This part closes the front end of a hand pump's rod in a toy blaster. The pump's bore is 36 mm. The rod is an ABS tube, 26 mm outside and 22 inside, that slides 150 mm.

A separate feed rod, 4.4 to 5 mm thick, lies on the axis and passes through the part into the hollow rod. A bought grommet, made for a 6 mm hole in a 1.5 mm panel, seals and drags on it. The bore's seal is to be the 31 x 2.5 mm O-ring already used elsewhere in the pump.

Pushing against a blocked outlet gives 100 kPa, and the pull reaches 110 N. With the handle drawn out and pressed sideways, the bore's wall takes about 220 N from this part. With the pump home, the nearest fixed face is about 10 mm ahead of the rod's end. One goes in each of 50,000 toys a year.

It has to join an ABS rod for good, so it is ABS too, and cemented. A 26.1 mm socket, 16.5 mm deep, gives 1350 mm² of joint; 110 N is less than 0.1 MPa.

The O-ring's groove has a 31.6 mm root. That leaves 2.2 mm for a 2.5 mm cord, a 12% squeeze: enough to seal, and light to push. The lands beside it are 35.5 mm across and 2.5 mm wide. They carry the sideways 220 N at about 1.2 MPa.

The front face is 1.5 mm thick with a 6 mm hole, as the grommet asks. Behind the head the part narrows to a 30 mm hub, so the wall round the rod stays near 2 mm; the whole is 18 mm long.

It is moulded along its axis, with two slides for the groove. The gate is on the face, where a stub can't score the bore.

CAD program (CadQuery, mm):

```python
"""Piston. A cup that is cemented on the rod, with the grommet's hole in its face"""

from math import radians, tan
import cadquery as cq

CORE_DRAFT = 0.6
ROOT_R = 0.6
PISTON_GROOVE = (31.6, 3.4)
GROOVE_LEAN = 0.15
GROMMET_HOLE = 6
GROMMET_T = 1.5
PISTON_D = 35.5
PISTON_L = 18
PISTON_LAND = 2.5
PISTON_HUB = 30
ROD_D = 26
SNUG = 0.1
PISTON_RING_X = PISTON_LAND + PISTON_GROOVE[1] / 2


def turned(*outline):
    """Revolves an outline about the x axis; its corners are (x, diameter) or (x, diameter, corner radius)."""
    points = [(x, d / 2) for x, d, *_ in outline]
    section = cq.Sketch().polygon(points + points[:1])
    for x, d, radius in (corner for corner in outline if len(corner) == 3):
        section = section.vertices(cq.selectors.NearestToPointSelector((x, d / 2, 0))).fillet(radius).reset()
    return cq.Workplane("XY").placeSketch(section).revolve(360, (0, 0, 0), (1, 0, 0))


def groove(x, size, outside):
    """The four corners of an O-ring's groove."""
    root, width = size
    return [(x - width / 2, outside), (x - width / 2 + GROOVE_LEAN, root), (x + width / 2 - GROOVE_LEAN, root), (x + width / 2, outside)]


def taper(length, angle=CORE_DRAFT):
    """What a diameter gains by its draft."""
    return 2 * length * tan(radians(angle))


head, socket = 2 * PISTON_LAND + PISTON_GROOVE[1], ROD_D + SNUG

result = turned((0, GROMMET_HOLE), (0, PISTON_D, ROOT_R), *groove(PISTON_RING_X, PISTON_GROOVE, PISTON_D), (head, PISTON_D), (head, PISTON_HUB + taper(PISTON_L - head), ROOT_R),
              (PISTON_L, PISTON_HUB), (PISTON_L, socket + taper(PISTON_L - GROMMET_T)), (GROMMET_T, socket), (GROMMET_T, GROMMET_HOLE))
```
